- Inside a plush toy's head, this holds two round screens and a microphone board against their seals, and carries the main board.
- Datum: mid-face between the eyes, y up, z forward, in mm.
- Screens at x ±27.5: 35.6 across, 1.6 thick, front at z −7. Each has a ledge 15 wide reaching 20.3 below its axis, and a ribbon 6.5 wide leaving at y −21.9.
- Foam rings, 1.5 thick, lie on both sides of each screen and should be squeezed to 1.0. The front ones (gaskets) are 38.5 across with a 32.4 bore, the rear ones (cushions) 35.6 with a 29.6 bore.
- The face plate offers a flat ring at z −6 round each eye, on the back of the eye's recess, and bosses 4.4 across at (±23, 28.5) and (±13.5, −26), ending at z −12.4.
- Four windows 7.5 wide, for the hooks of a fur ring, break each flat ring from 19 off the eye's axis outward. One lies 57° above the line toward the nose, the others at 90° steps from it.
- Microphone board: 12 x 15 x 1, middle (0, 8), front at z −7.5, pushed backward by a rubber seal.
- Main board: holes at (±36.5, ±16), front at z −21.4.
- Screws: ST2.2 x 8 for plastics, heads 4.2 across.
- Touch cables, 11 wide, pass at y 22.7 and −23.7.
- The shell is 105 wide inside here.
- 110 N on an eye bends the face plate; the glass must not feel it.
- 30,000 a year.

The glass is safe only if its room stays constant while the face bends. Four lugs round each screen therefore bear on the face plate's ring at z −6, and the carrier moves with it. Both foams keep their one-third squeeze.

It is a single ABS injection moulding, 103 mm wide, with a 1.6 mm plate. Round pockets, open at the bottom for the ledges, stop the screens from turning. Raised rings under the rear foams match the width on which the front foams bear, so both squeeze alike. The microphone board sits in a 12.3 x 15.3 mm pocket on a 1 mm ledge that takes the seal's push.

Behind the plate, channels 6 mm high run from each upper screw to its lower one, and five ribs cross from eye to eye. These stiffen it against the foams. Shallow cups with a 4.9 mm bore find the 4.4 mm bosses. Four 9 mm posts carry the main board, which leaves 3 mm behind the ribs for a lead. Cut-outs in the edge pass the ribbons and touch cables.

The part in CadQuery (millimetres):

```python
"""Screen carrier."""

import math
import cadquery as cq

THIN_WALL = 1.6
RIB = 1.2
DRAFT = 0.6
LEAD_IN, PLAY = 0.3, 0.2  # the play is a side, between moulded pieces
EYE_X = 27.5
EYE_SEAT = -6
PINHOLE_Y = 11.5
LIT_D = 32.4
SCREEN_D = 35.6
SCREEN_THICK = 1.6
SCREEN_LEDGE_WIDTH = 15
RIBBON_WIDTH = 6.5
RIBBON_Y = -21.9
FOAM_FITTED = 1
GASKET_D = 38.5
CUSHION_SEAT = 1.2
SCREEN_FRONT = EYE_SEAT - FOAM_FITTED
SCREEN_BACK = SCREEN_FRONT - SCREEN_THICK
TAIL_WIDTH = 11
BROW_TAIL_Y = 22.2
CHIN_TAIL_Y = -23.2
PILOT_D = 1.75
CLEAR_D = 2.6
BOSS_D = 4.4
PILOT_CUP_BORE, PILOT_CUP_D = 4.9, 7.4  # a cup that locates a piece on its boss
CARRIER_FRONT = SCREEN_BACK - FOAM_FITTED - CUSHION_SEAT
CARRIER_BACK = CARRIER_FRONT - THIN_WALL
CARRIER_R = 24
CARRIER_SCREWS = [(s * x, y) for x, y in ((23, 28.5), (13.5, -26)) for s in (-1, 1)]
CARRIER_RIBS = ((-16, 87), (-8.5, 87), (-1, 87), (16, 87), (20, 60))  # y and length
CARRIER_RIB_HEIGHT, CHANNEL_WIDTH = 6, 8.2
LUG_ANGLE, LUG_REACH = 35, 22  # four lugs round each screen, between the windows
MAIN_POST = 9
MAIN_FRONT = CARRIER_BACK - MAIN_POST
MAIN_SCREWS = [(x, y) for x in (-36.5, 36.5) for y in (-16, 16)]
MIC_SIZE = (12, 15)
MIC_THICK = 1
MIC_FRONT = -7.5
MIC_MIDDLE = -3.5
MIC_LEDGE = 1
MIC_CORNER = 1
EYES = [(-EYE_X, 0), (EYE_X, 0)]


def level(z):
    return cq.Workplane("XY", origin=(0, 0, z))


def rounded(width, height, radius):
    return cq.Sketch().rect(width, height).vertices().fillet(radius)


def posts(places, top, foot, d=BOSS_D):
    """Round posts that widen by the draft from their free end at top to their foot."""
    return level(top).pushPoints(places).circle(d / 2).extrude(foot - top, taper=-DRAFT)


def pilots(places, top, depth):
    """Pilot holes with a lead-in; a negative depth goes toward the back."""
    holes = level(top).pushPoints(places).circle(PILOT_D / 2).extrude(depth, taper=DRAFT)
    lead_ins = (
        level(top)
        .pushPoints(places)
        .circle(PILOT_D / 2 + LEAD_IN)
        .extrude(math.copysign(1.5 * LEAD_IN, depth), taper=45)
    )
    return holes.union(lead_ins)


def carrier_beams(width, height, taper=0):
    """Behind each eye, from its upper screw to its lower one."""
    beams = level(CARRIER_BACK)
    for (x1, y1), (x2, y2) in zip(CARRIER_SCREWS[:2], CARRIER_SCREWS[2:]):
        length = math.hypot(x1 - x2, y1 - y2) + width
        angle = math.degrees(math.atan2(y1 - y2, x1 - x2))
        beams = beams.pushPoints([((x1 + x2) / 2, (y1 + y2) / 2)]).slot2D(length, width, angle)
    return beams.extrude(height, taper=taper)


def make_screen_carrier():
    """Holds both screens and the microphone board against their seals, and carries the main board.
    Its lugs bear on the back of each eye's recess, so the room of glass and foams stays the same when the face gives."""
    mic_y = PINHOLE_Y + MIC_MIDDLE
    tails = (
        level(CARRIER_BACK)
        .pushPoints([(0, BROW_TAIL_Y - 1 + 5), (0, CHIN_TAIL_Y + 1 - 5)])
        .rect(TAIL_WIDTH + 2, 10)
        .extrude(THIN_WALL)
    )
    ribbons = (
        level(CARRIER_BACK)
        .pushPoints([(x, RIBBON_Y + 1 - 5) for x, _ in EYES])
        .rect(RIBBON_WIDTH + 2, 10)
        .extrude(THIN_WALL)
    )
    carrier = (
        level(CARRIER_BACK)
        .slot2D(2 * EYE_X + 2 * CARRIER_R, 2 * CARRIER_R)
        .extrude(THIN_WALL)
        .union(carrier_beams(CHANNEL_WIDTH + 0.4, THIN_WALL))
        .cut(tails)
        .cut(ribbons)
    )

    # pockets, keyed by the screens' ledges
    depth = CARRIER_FRONT - SCREEN_FRONT
    screens = level(SCREEN_FRONT).pushPoints(EYES).circle(SCREEN_D / 2 + PLAY + 0.05).extrude(depth, taper=DRAFT)
    ledges = (
        level(SCREEN_FRONT)
        .pushPoints([(x, y - CARRIER_R / 2) for x, y in EYES])
        .rect(SCREEN_LEDGE_WIDTH + 2 * PLAY, CARRIER_R)
        .extrude(depth, taper=DRAFT)
    )
    pockets = (
        level(SCREEN_FRONT)
        .pushPoints(EYES)
        .circle(SCREEN_D / 2 + PLAY + RIB + 0.1)
        .extrude(depth, taper=-DRAFT)
        .cut(screens)
        .cut(ledges)
    )
    carrier = carrier.union(pockets)

    # lugs, stepped round the gasket
    for top, inner in ((SCREEN_FRONT, SCREEN_D / 2 + RIB), (EYE_SEAT, GASKET_D / 2 + 2 * PLAY)):
        height = top - CARRIER_FRONT
        spread = 2 * height * math.tan(math.radians(DRAFT))  # the foot is wider than the top by this
        length = LUG_REACH - inner - (EYE_SEAT - top) / 4
        width = THIN_WALL - (EYE_SEAT - top) / 4
        for x, y in EYES:
            lugs = (
                cq.Workplane("XY", origin=(x, y, CARRIER_FRONT))
                .polarArray(inner + length / 2, LUG_ANGLE if x < 0 else -LUG_ANGLE, 360, 4)
                .rect(length + spread, width + spread)
                .extrude(height, taper=DRAFT)
            )
            carrier = carrier.union(lugs)

    carrier = carrier.cut(
        level(SCREEN_FRONT)
        .pushPoints(EYES)
        .circle(SCREEN_D / 2 + PLAY + LEAD_IN)
        .extrude(-(PLAY + LEAD_IN), taper=45)
    )

    # the cushions' seats, as wide as the gaskets bear on the glass, so that both are squeezed alike
    carrier = carrier.union(
        level(CARRIER_FRONT)
        .pushPoints(EYES)
        .circle(SCREEN_D / 2 + 2 * PLAY)
        .circle(LIT_D / 2)
        .extrude(CUSHION_SEAT)
    )

    # seat of the microphone board
    carrier = carrier.union(
        level(MIC_FRONT - 0.1)
        .center(0, mic_y)
        .placeSketch(rounded(MIC_SIZE[0] + 2.3, MIC_SIZE[1] + 2.3, 2))
        .extrude(CARRIER_FRONT - MIC_FRONT, taper=-DRAFT)
    )
    carrier = carrier.cut(
        level(MIC_FRONT - MIC_THICK)
        .center(0, mic_y)
        .placeSketch(rounded(MIC_SIZE[0] + 0.3, MIC_SIZE[1] + 0.3, MIC_CORNER))
        .extrude(MIC_THICK)
    )
    carrier = carrier.cut(
        level(MIC_FRONT - MIC_THICK)
        .center(0, mic_y)
        .placeSketch(rounded(MIC_SIZE[0] - 2 * MIC_LEDGE, MIC_SIZE[1] - 2 * MIC_LEDGE, 1))
        .extrude(-5, taper=-DRAFT)
    )

    # channels between the screws
    channels = carrier_beams(CHANNEL_WIDTH, -CARRIER_RIB_HEIGHT, DRAFT).cut(
        carrier_beams(CHANNEL_WIDTH - 2 * THIN_WALL, -CARRIER_RIB_HEIGHT, -DRAFT)
    )
    carrier = carrier.union(channels)

    # ribs from eye to eye
    for y, length in CARRIER_RIBS:
        carrier = carrier.union(
            level(CARRIER_BACK)
            .center(0, y)
            .rect(length, THIN_WALL)
            .extrude(-CARRIER_RIB_HEIGHT, taper=DRAFT)
        )

    # cups over the face plate's bosses
    cups = level(CARRIER_BACK).pushPoints(CARRIER_SCREWS).circle(PILOT_CUP_D / 2).extrude(-THIN_WALL)
    bores = (
        level(CARRIER_BACK)
        .pushPoints(CARRIER_SCREWS)
        .circle(PILOT_CUP_BORE / 2)
        .extrude(THIN_WALL, taper=-math.degrees(math.atan2(LEAD_IN, THIN_WALL)))
    )
    clearances = level(CARRIER_BACK).pushPoints(CARRIER_SCREWS).circle(CLEAR_D / 2).extrude(-THIN_WALL)
    carrier = carrier.union(cups).cut(bores).cut(clearances)

    return carrier.union(posts(MAIN_SCREWS, MAIN_FRONT, CARRIER_BACK)).cut(
        pilots(MAIN_SCREWS, MAIN_FRONT, MAIN_POST)
    )


result = make_screen_carrier()
```
